A furnace's temperature sensor hangs under a steel shell that runs at up to 265 °C, and this fitting joins its ceramic sheath, 10 mm outside and 6 mm bore, to a round terminal block 42 mm across with two M4 screws 33 mm apart. Measured outward from the shell's face, a welded boss 12 mm high and tapped M16 × 1.5 receives it, and a 5.5 mm sensor insert passes right through. The cable at the block is accurate only to 200 °C, the sensor must come out by hand from below, a second one hangs 60 mm away, and 120 fittings are needed a year.

The fitting must hold the sheath at a hot end and keep its other end cool, 54 mm away. I turn it from 303 stainless, which conducts heat poorly and machines cleanly.

A 12 mm threaded shank with a 3 mm relief lets the 22 mm collar pull up on the boss. Inside, a seat 10.3 mm across and 15 mm deep leaves a thin gap for cement round the sheath. The rest of the bore is 6 mm, for the insert.

Below the collar, a waist 12 mm across and 33 mm long chokes the heat. A neck as thick as the collar would pass about four times as much. I estimate 150 °C at the terminals, to be tested.

The waist ends in a flange 42 mm across and 4 mm thick, tapped M4 for the block. It also serves as the hand grip, and leaves 18 mm to the next sensor's flange.

The model, in build123d:

```python
"""Sheath ferrule. The sheath is cemented into it; it screws into the boss up to its collar, turned by the flange that takes the terminal block."""

from build123d import *

EDGE = 0.5  # chamfer of the flange's two rims
BOSS_H = 12
FERRULE_D, FERRULE_TIP, FERRULE_RELIEF = 16, 1, (13.7, 3)  # M16 x 1.5
FERRULE_COLLAR, FERRULE_WAIST = (22, 5), (12, 33)  # the waist keeps the terminals near 150 C; compensating cable is true to 200
FERRULE_L = BOSS_H + FERRULE_COLLAR[1] + FERRULE_WAIST[1]
SHEATH_BORE = 6
SHEATH_SEAT = 10.3
SHEATH_GRIP = 15
HEAD_D, HEAD_SCREWS = 42, 33  # terminal block of form B, EN 50446
HEAD_FLANGE = 4
M4 = 4
ON = (Align.CENTER, Align.CENTER, Align.MIN)

with BuildPart() as part:
    Cylinder(FERRULE_WAIST[0] / 2, FERRULE_L, align=ON)
    Cylinder(FERRULE_RELIEF[0] / 2, BOSS_H, align=ON)
    Cylinder(FERRULE_D / 2, BOSS_H - FERRULE_RELIEF[1], align=ON)
    with Locations((0, 0, BOSS_H)):
        Cylinder(FERRULE_COLLAR[0] / 2, FERRULE_COLLAR[1], align=ON)
    with Locations((0, 0, FERRULE_L)):
        Cylinder(HEAD_D / 2, HEAD_FLANGE, align=ON)
    chamfer(part.edges().filter_by(GeomType.CIRCLE).sort_by(Axis.Z)[0], FERRULE_TIP)
    chamfer(part.edges().filter_by(GeomType.CIRCLE).group_by(SortBy.RADIUS)[-1], EDGE)
    Hole(SHEATH_BORE / 2)
    Hole(SHEATH_SEAT / 2, SHEATH_GRIP)
    with GridLocations(0, HEAD_SCREWS, 1, 2):
        Hole(M4 / 2)

result = part.part
```
